Lamps in a toy's spinning propeller get their current through two sliding contacts. One part must serve at both places: 400,000 a year.

- Each contact is held by a 2.3 mm screw on a plastic post. A 1.3 mm peg, 3.8 mm below the screw, stops it from turning.
- The propeller's axis is upright and passes 14.8 mm to the side of the screw: seen from the front, to the right of the first screw and to the left of the second. Contact is made 12 mm above the screw.
- At the first place it touches a 3 mm steel shaft, whose surface is 1.5 mm in front of the post's face.
- At the second it touches a spring of closely spaced coils, 5.7 mm across, whose surface is 1.2 mm behind the post's face.
- Both turn at 1,200 rpm, up to 0.1 A.
- The force must be light, as the motor has little to spare, but contact must not break when the shaft moves 0.1 mm in its bearing.
- A 0.7 mm wire is soldered on.

Phosphor bronze is springy, conducts and solders well, so contact, spring and terminal can be one stamping, 0.3 mm thick.

The piece is an L. A stem rises from the screw, and a finger 2.6 mm wide crosses the axis and runs 2.5 mm past it, so the round surface can't slip off its end. The finger is bent 6 degrees, 3.2 mm from the stem's middle. Over the remaining 11.6 mm that brings it 1.2 mm out of the flat. Turned over, the same piece reaches the shaft in front of one post and the coil behind the other.

It is set about 6 degrees further than it sits, which gives 1.2 mm of spring travel. Against that, 0.1 mm of shaft play changes the force by under a tenth. Finger and twisting stem together should press with about 0.3 N, still to be tested.

The foot has holes for screw and peg, and a side tag with a 0.8 mm hole takes the wire.

The model, in FreeCAD:

```python
"""Wiper. Its finger is bent toward -z."""

import FreeCAD as App
import Part
from FreeCAD import Vector

CLEAR_D = 2.5
WIPER_X, WIPER_T, WIPER_W, WIPER_RISE, WIPER_TAG, WIPER_PEG, WIPER_PEG_D = 14.8, 0.3, 2.6, 12, (2.9, 6), 3.8, 1.3
WIPER_KNEE = 3.2
WIPER_BEND = 6
WIPER_BEND_R = 2


def wiper_blank():
    """An L about its screw, with a hole for the peg that keeps it upright and a tag for the wire."""
    w, (tag_x, tag_y) = WIPER_W / 2, WIPER_TAG
    up = Vector(0, 0, WIPER_T)
    points = [(w, 0), (w, tag_y - 1.6), (tag_x + 1.6, tag_y - 1.6), (tag_x + 1.6, tag_y + 1.6), (w, tag_y + 1.6), (w, WIPER_RISE + w),
              (-WIPER_X - 2.5, WIPER_RISE + w), (-WIPER_X - 2.5, WIPER_RISE - w), (-w, WIPER_RISE - w), (-w, 0)]
    outline = Part.makePolygon([Vector(x, y, 0) for x, y in points + points[:1]])
    flat = Part.Face(outline).extrude(up)
    corners = [e for e in flat.Edges if e.BoundBox.ZLength > WIPER_T / 2 and e.CenterOfMass.y > 1]
    flat = flat.makeFillet(0.6, corners)

    r = 5 / 2
    slot = Part.Wire([
        Part.Arc(Vector(r, 0, 0), Vector(0, r, 0), Vector(-r, 0, 0)).toShape(),
        Part.LineSegment(Vector(-r, 0, 0), Vector(-r, -WIPER_PEG, 0)).toShape(),
        Part.Arc(Vector(-r, -WIPER_PEG, 0), Vector(0, -WIPER_PEG - r, 0), Vector(r, -WIPER_PEG, 0)).toShape(),
        Part.LineSegment(Vector(r, -WIPER_PEG, 0), Vector(r, 0, 0)).toShape(),
    ])
    flat = flat.fuse(Part.Face(slot).extrude(up)).removeSplitter()

    for (x, y), d in (((0, 0), CLEAR_D), ((0, -WIPER_PEG), WIPER_PEG_D + 0.2), (WIPER_TAG, 0.8)):
        flat = flat.cut(Part.makeCylinder(d / 2, WIPER_T + 2, Vector(x, y, -1)))
    return flat


knee, knee_dir = Vector(-WIPER_KNEE, 0, -WIPER_BEND_R), Vector(0, -1, 0)
blank = wiper_blank()
beyond_knee = Part.makeBox(20, 40, 10, Vector(-WIPER_KNEE - 20, -20, -5))
finger = blank.common(beyond_knee)
wiper = blank.cut(beyond_knee)
bend = min(wiper.Faces, key=lambda f: f.CenterOfMass.x).revolve(knee, knee_dir, WIPER_BEND)
finger = finger.rotated(knee, knee_dir, WIPER_BEND)

result = wiper.fuse(bend).fuse(finger).removeSplitter()
Part.show(result)
```
